- Needed: 20,000 a year of the smallest cup in a bellows suction cup range, for picking up very light, smooth parts.
- Holding force 0.8 N at −60 kPa; stroke 1.5 mm; the work may slope 10°.
- Host: a nipple with a stem 2.2 mm across and 2 mm long below its shoulder, ending in a barb 2.8 mm across. The cup is pushed on by hand and held by nothing else.
- Room under the shoulder: 8 mm across, 12 mm high.
- Parts may be at 120 °C for 10 s.
- When vented, the cup must open again by its own spring.

At this size the wall decides everything: it must fold under a fraction of a newton. The 5.6 mm lip seals 4.9 mm, so vacuum gives at most π/4 × 4.9² × 0.06 = 1.1 N, of which 0.8 N must be left for the work. The wall is therefore only 0.45 mm at the waist, and the band round the fold has no ledges.

The neck is much stiffer, 4.1 mm across. Its 1.8 mm bore stretches 22 percent over the stem for 2 mm, then opens to 2.2 mm, and the barb catches under the step.

Silicone of 50 Shore A suits the heat. It is compression moulded in one piece, and the 2.2 mm waist stretches by about 130 percent to come off the core. There is no room for separate stops, so the stroke ends on the folded wall.

CAD program (FreeCAD, mm):

```python
"""Cup 5."""

import math
import FreeCAD as App
import Part
from FreeCAD import Vector

LIP_D, LIP_EDGE, LIP_LAND = 5.6, 0.35, 0.35
WAIST_D, WAIST_Z, WAIST_BEND, WAIST_WALL = 2.2, 1.2, 0.2, 0.45
BAND_D, BAND_BOTTOM, BAND_TOP, BAND_EDGE = 6, 2.3, 2.9, 0.5
CONE_D, CONE_Z, CONE_BLEND, CONE_COLLAR, CONE_EDGE = 4.1, 4, 0.3, 10.2, 0.5
CREST_D, CREST_Z, CREST_R, ROOF_D, ROOF_Z = 5.3, 2.6, 0.2, 2.2, 4.3
VENT_RIB_SPAN = (0.3, 0.85)  # of the way from waist to band; it keeps the shut fold from clinging
PUSH_ON_BORE_D, PUSH_ON_BORE_LENGTH = 1.8, 2
PUSH_ON_LEAD_IN = 0.1


def round_corner(before, corner, after, radius):
    """Three points of the arc that rounds a corner of a section."""
    back = (before - corner).normalize()
    on = (after - corner).normalize()
    half = back.getAngle(on) / 2
    inward = (back + on).normalize()
    reach = radius / math.tan(half)
    middle = corner + inward * (radius / math.sin(half) - radius)
    return corner + back * reach, middle, corner + on * reach


def revolve_section(arc, corners):
    """Revolves the section that runs along the arc and on past the corners, each (radius, height, rounding)."""
    points = [arc[2]] + [Vector(x, 0, z) for x, z, _ in corners] + [arc[0]]
    edges = [Part.Arc(*arc).toShape()]
    here = arc[2]
    for i, (_, _, rounding) in enumerate(corners, 1):
        if rounding:
            start, middle, end = round_corner(points[i - 1], points[i], points[i + 1], rounding)
            edges.append(Part.LineSegment(here, start).toShape())
            edges.append(Part.Arc(start, middle, end).toShape())
            here = end
        else:
            edges.append(Part.LineSegment(here, points[i]).toShape())
            here = points[i]
    edges.append(Part.LineSegment(here, arc[0]).toShape())
    return Part.Face(Part.Wire(edges)).revolve(Vector(0, 0, 0), Vector(0, 0, 1), 360)


def waist_arc(radius, below, above):
    """Three points of the arc round the waist that runs tangent into the lip, from below, and into the lower cone, to above."""
    centre = Vector(WAIST_D / 2 + WAIST_WALL + WAIST_BEND, 0, WAIST_Z)

    def touch(point, side):
        way = point - centre
        angle = math.atan2(way.z, way.x) + side * math.acos(radius / way.Length)
        return centre + Vector(math.cos(angle), 0, math.sin(angle)) * radius

    return touch(below, -1), centre - Vector(radius, 0, 0), touch(above, 1)


def bellows_body():
    """The outside of lip, waist, band, upper cone and collar, as a full body."""
    lip_top = Vector(LIP_D / 2, 0, LIP_EDGE)
    root = Vector(BAND_D / 2, 0, BAND_BOTTOM)
    groove = waist_arc(WAIST_BEND, lip_top, root)
    bellows = revolve_section(groove, [
        (BAND_D / 2, BAND_BOTTOM, BAND_EDGE),
        (BAND_D / 2, BAND_TOP, BAND_EDGE),
        (CONE_D / 2, CONE_Z, CONE_BLEND),
        (CONE_D / 2, CONE_COLLAR, CONE_EDGE),
        (0, CONE_COLLAR, 0),
        (0, 0, 0),
        (LIP_D / 2, 0, 0),
        (LIP_D / 2, LIP_EDGE, 0),
    ])
    # Vent ribs down the lower cone, left and right
    start, end = [groove[2] + (root - groove[2]) * share for share in VENT_RIB_SPAN]
    slope = end - start
    rib = Part.makeCylinder(WAIST_WALL / 2, slope.Length, start, slope)
    rib = rib.makeFillet(WAIST_WALL / 4, [e for e in rib.Edges if isinstance(e.Curve, Part.Circle)])
    return bellows.fuse([rib, rib.mirror(Vector(0, 0, 0), Vector(1, 0, 0))])


def chamber_body():
    """The air inside lip and fold, and on up through the collar and its push-on bore."""
    land = Vector(LIP_D / 2 - LIP_LAND, 0, 0)
    crest = Vector(CREST_D / 2, 0, CREST_Z)
    throat = waist_arc(WAIST_BEND + WAIST_WALL, land, crest)
    bore_r = PUSH_ON_BORE_D / 2
    bore_bottom = CONE_COLLAR - PUSH_ON_BORE_LENGTH
    return revolve_section(throat, [
        (CREST_D / 2, CREST_Z, CREST_R),
        (ROOF_D / 2, ROOF_Z, 0),
        (ROOF_D / 2, bore_bottom, 0),
        (bore_r, bore_bottom, 0),
        (bore_r, CONE_COLLAR - PUSH_ON_LEAD_IN, 0),
        (bore_r + PUSH_ON_LEAD_IN, CONE_COLLAR, 0),
        (0, CONE_COLLAR, 0),
        (0, 0, 0),
        (LIP_D / 2 - LIP_LAND, 0, 0),
    ])


result = bellows_body().cut(chamber_body())
Part.show(result)
```
